- The job: turn a plastic metering screw that pushes seed or fertiliser granules out of a drone's hopper.
- Datum: the outlet end of the plain bush; distances in mm along the axis.
- Plain bush, bore 12.1: 0 to 6.
- Screw body, moulded onto the shaft: 7 to 226. It must neither turn nor slide on it.
- Lip seal for a 12 mm shaft: 229 to 236.
- Ball bearings 6801, bore 12: 238 to 243 and 261 to 266.
- Gear wheel between the bearings, driven through a 3 mm cross pin at 256.
- 500 rpm; 2.3 N m continuous, 10 N m if a granule jams: one motor drives two such screws, and the jammed one takes its whole peak torque.
- Fertiliser dust and moisture reach the outlet end.
- 10,000 a year.

Bush, seal and both bearings all take 12 mm, so the shaft is plain 12 mm bar over its whole 268 mm, with no shoulders to turn. At 10 N m the plain section sees 16T/πd³ = 29 MPa. Even four times that at a cross hole, 118 MPa, is only about half the yield of annealed 303, some 240 MPa, so strength does not decide anything here.

Corrosion does. Stainless 303 stands up to damp fertiliser better than carbon steel and cuts and drills freely. The bar is faced, given 0.5 mm chamfers that lead it into seal and bearings, and ground to k6 for the bearing seats.

The screw must not rely on plastic gripping a smooth bar. Three 4 mm cross holes, at 39, 129 and 209 mm from the datum, fill with plastic during moulding and key it against turning and sliding. A separate 3 mm hole at 256 mm takes the wheel's pin.

The model, in CadQuery:

```python
"""Feed shaft, along z. The datum, the bush's outlet end, lies at z = -69.28, and the gear wheel toward +z."""

import cadquery as cq

FEED_BEARING = (12, 14.9, 18.1, 21, 5)
FEED_SHAFT_Y = (-71, 197)
CROSS_PIN_Y = 187
KEY_HOLE_Y = (-30, 60, 140)  # the moulded flight is keyed through the shaft

KEY_HOLES = cq.Workplane("YZ").pushPoints([(0, y) for y in KEY_HOLE_Y]).circle(4 / 2).extrude(7, both=True)
SHAFT_PIN_HOLE = cq.Workplane("YZ").center(0, CROSS_PIN_Y).circle(3 / 2).extrude(7, both=True)

shaft = (
    cq.Workplane("XY", origin=(0, 0, FEED_SHAFT_Y[0]))
    .circle(FEED_BEARING[0] / 2)
    .extrude(FEED_SHAFT_Y[1] - FEED_SHAFT_Y[0])
    .edges("%CIRCLE")
    .chamfer(0.5)
    .cut(KEY_HOLES)
    .cut(SHAFT_PIN_HOLE)
)

result = shaft
```
